- Holds the upper end of the spring that helps to lift a drone's leg, and spaces the two side plates of the leg's drive.
- Plates: 38 mm between inner faces, each with a 3.2 mm hole for an M3 x 8 screw through 2 mm of plate.
- Spring hook: 1.2 mm steel wire with an eye of 3.1 mm inside diameter. It must stay midway between the plates while it swings through 76 degrees.
- Pull: about 30 N, estimated.
- Room: the leg's pivot boss, 10.4 mm across, turns 8.5 mm away, centre to centre.
- It gets wet and dusty. 2,000 a year.

The wire eye rubs here at every stroke, in the wet, so the bar is stainless steel 303, which also turns and taps cleanly. It is 5 mm in diameter and leaves 0.8 mm to the pivot boss.

A groove at mid-length, 1.5 mm wide and 3 mm in diameter, takes the 1.2 mm wire and keeps the hook central. The eye has 0.1 mm of play on it, enough to swing freely. The groove is also the weakest section: 30 N at the middle of 38 mm gives at most 30 x 38 / 4 / 2.65 = 108 MPa.

The M3 threads are blind, 7 mm deep at each end. A thread right through would cut the bar in two at the groove, whose core is no thicker than the screw.

CAD program (build123d, mm):

```python
"""Spring anchor. Spaces the side plates; its groove holds the spring's hook."""

import math
from collections import namedtuple
from build123d import *

Bore = namedtuple("Bore", "at along d depth kind blind square", defaults=("drill", False, False))
PITCH = {2.5: 0.45, 3: 0.5, 4: 0.7}
TAP_RUNOUT, LEAD_IN = 1.5, 0.4
Z = Vector(0, 0, 1)


def tan(angle):
    return math.tan(math.radians(angle))


GEAR_W = 38
ANCHOR_D = 5
GROOVE_D = 3
GROOVE_W = 1.5


def outline(points, radius=0):
    """A polygon that faces up, with its corners rounded."""
    face = Face(Wire.make_polygon(points))
    face = face if face.normal_at().Z > 0 else Face(Wire.make_polygon(points[::-1]))
    return face.fillet_2d(radius, face.vertices()) if radius else face


def boss(at, along, d, length, draft=0, mode=Mode.ADD):
    """A cylinder, or a cone that narrows by the draft."""
    plane = Plane(at, z_dir=along)
    add(Solid.make_cone(d / 2, d / 2 - length * tan(draft), length, plane) if draft else Solid.make_cylinder(d / 2, length, plane), mode=mode)


def turned(profile, mode=Mode.ADD):
    """Revolves a list of (radius, z) about z."""
    revolve(Plane.XZ * outline(profile), Axis.Z, mode=mode)


def lead_in(hole):
    boss(hole.at, hole.along, hole.d + 2 * LEAD_IN, 2 * LEAD_IN, 45, Mode.SUBTRACT)


def bore(holes):
    for hole in holes:
        core = hole.d - PITCH[hole.d] if hole.kind == "tap" else hole.d
        floor = hole.depth + TAP_RUNOUT * (hole.kind == "tap")
        profile = [(0, 0), (hole.d / 2, 0), (hole.d / 2, hole.depth)]
        if hole.blind and hole.kind == "tap":
            profile += [(core / 2, hole.depth), (core / 2, floor)]
        profile.append((0, floor + 0.3 * core if hole.blind else hole.depth))
        add(Plane(hole.at, z_dir=hole.along) * Solid.revolve(Plane.XZ * outline(profile), 360, Axis.Z), mode=Mode.SUBTRACT)
        if hole.kind == "ream" and not hole.square:
            lead_in(hole)


def end_holes(length):
    return [Bore((0, 0, 0), Z, 3, 7, "tap", True), Bore((0, 0, length), -Z, 3, 7, "tap", True)]


r, low, high = ANCHOR_D / 2, (GEAR_W - GROOVE_W) / 2, (GEAR_W + GROOVE_W) / 2
with BuildPart() as part:
    turned([(0, 0), (r, 0), (r, low), (GROOVE_D / 2, low), (GROOVE_D / 2, high), (r, high), (r, GEAR_W), (0, GEAR_W)])
    bore(end_holes(GEAR_W))

result = part.part
```
